Eight bent tines carry one side of a 50 kg bag, and this bar holds them in line. They are 14 mm round rods at 82.5 mm pitch, standing upright through the bar, and each has an M6 cross thread that takes a screw from the bag's side. The bar hangs under two arms centred 165 mm either side of its middle. Their end faces are 30 mm wide across the bar and 40 along it, each with two M8 threads 20 mm apart along the bar. At rest a tine loads the bar with 60 N and a bending moment of 10 N m; in a hard move one tine can reach 24 N m, and all eight together 100. A flat sheet lies against the bag's side of the bar, with a 12 mm hole round the head of each tine's screw. Two per gripper makes 200 a year.

I start from 30 mm square 6061 bar, the width of the arms' faces, so sawing and drilling finish it. At 615 mm long it reaches 19 mm past the outer tines' centres.

Each tine stands in a hole reamed to 14.1 mm through the full 30 mm. That depth turns even 24 N m into a couple of about 800 N, and 8 mm of metal stays on each side. A 6.6 mm cross hole from the bag's side lets an M6 screw pull the tine against the bar, so tines can be changed one at a time.

All eight tines together tip the bar with up to 100 N m, or 50 per arm. Across half the 30 mm face that is 3.3 kN, shared by two M8 screws, well inside their preload. Their heads are counterbored from below. The bar is anodised.

The model, in FreeCAD:

```python
"""Tine bar."""

import FreeCAD as App
import Part
from FreeCAD import Vector

CLEAR = {3: 3.4, 4: 4.5, 6: 6.6, 8: 9, 10: 11}  # ISO 273 medium
COUNTERBORE = {6: (11, 6.5), 8: (14, 8.5), 10: (17.5, 11)}  # diameter, depth
LEAD_IN = 0.5
ARM_Y = 165
BAR = 30
BAR_L = 615
BAR_SCREW_PITCH = 20
TINE_HOLE = 14.1
TINES = 8
TINE_PITCH = 82.5
TINE_Y = [(k - (TINES - 1) / 2) * TINE_PITCH for k in range(TINES)]
X = Vector(1, 0, 0)
Z = Vector(0, 0, 1)
BOTH = (1, -1)


def bore(shape, points, way, d, depth, lead_in=0):
    shape = shape.cut([Part.makeCylinder(d / 2, depth, p, way) for p in points])
    if lead_in:
        shape = shape.cut([Part.makeCone(d / 2 + lead_in, d / 2, lead_in, p, way) for p in points])
    return shape


def counterbored(shape, points, way, size, through):
    shape = bore(shape, points, way, CLEAR[size], through)
    return bore(shape, points, way, *COUNTERBORE[size])


BAR_ARM_HOLES = [Vector(0, a * ARM_Y + b * BAR_SCREW_PITCH / 2, -BAR / 2) for a in BOTH for b in BOTH]
TINE_HOLES = [Vector(0, y, -BAR / 2) for y in TINE_Y]
TINE_SCREW_HOLES = [Vector(-BAR / 2, y, 0) for y in TINE_Y]

bar = Part.makeBox(BAR, BAR_L, BAR, Vector(-BAR / 2, -BAR_L / 2, -BAR / 2))
bar = bore(bar, TINE_HOLES, Z, TINE_HOLE, BAR, LEAD_IN)
bar = bore(bar, TINE_SCREW_HOLES, X, CLEAR[6], BAR / 2)
bar = counterbored(bar, BAR_ARM_HOLES, Z, 8, BAR)

result = bar
Part.show(result)
```
